We need the large side wall for the lower storey of a hollow leg. Two legs hold up the travel beam of a painting robot, and each has two of these walls, 120 mm apart.

Datum: the leg's front edge and the top of its foot plate.
- Foot plate and head plate are 690 mm wide, and 890 mm apart.
- Edge strips, 8 mm thick, close the leg between the walls. Their outer faces are at 0 and 660 mm.
- Two cross tubes, 220 mm outside and 5 mm wall, run from wall to wall and stay open to the booth. Their centres are 305 mm from the front edge, at heights 220 and 660 mm.

Worst load on one leg, shared by both walls: 16 kN down and 9 kN m of overturning in the wall's plane. The leg stands in solvent vapour. Quantity: 160 a year.

The wall closes a box, so it must meet two plates, two strips and two tubes along their edges. A flat, laser-cut plate of S235 does that: it welds easily and needs no bending or machining.

It measures 660 × 890 mm, so it fits between foot and head plate and ends flush with the edge strips. The plates stand out 15 mm at front and back, which leaves a ledge for the weld.

The two openings are 210 mm across, the bore of the tubes. Each tube's 5 mm wall therefore bears on the back of the plate all round, and the passage has no step.

The weakest section runs through an opening, where 450 mm of width remains. With two walls of 8 mm, the 16 kN gives 2 MPa and the 9 kN m about 8 MPa. Strength therefore does not set the thickness.

The model, in build123d:

```python
"""Riser face. The leg's front edge lies at x = 290, the top of its foot plate at y = 20; y points up."""

from build123d import *

PLATE = 20
LEG_X = 620
LEG_W = 660
LEG_STOREY = 890
LEG_T = 8
OPENING_D, OPENING_WALL, OPENINGS = 220, 5, [(595, 240), (595, 680)]


def cut_circles(d, centres):
    with Locations(*[p[:2] for p in centres]):
        Circle(d / 2, mode=Mode.SUBTRACT)


with BuildPart() as face:
    with BuildSketch():
        with Locations((LEG_X, PLATE + LEG_STOREY / 2)):
            Rectangle(LEG_W, LEG_STOREY)
        cut_circles(OPENING_D - 2 * OPENING_WALL, OPENINGS)
    extrude(amount=LEG_T)

result = face.part
```
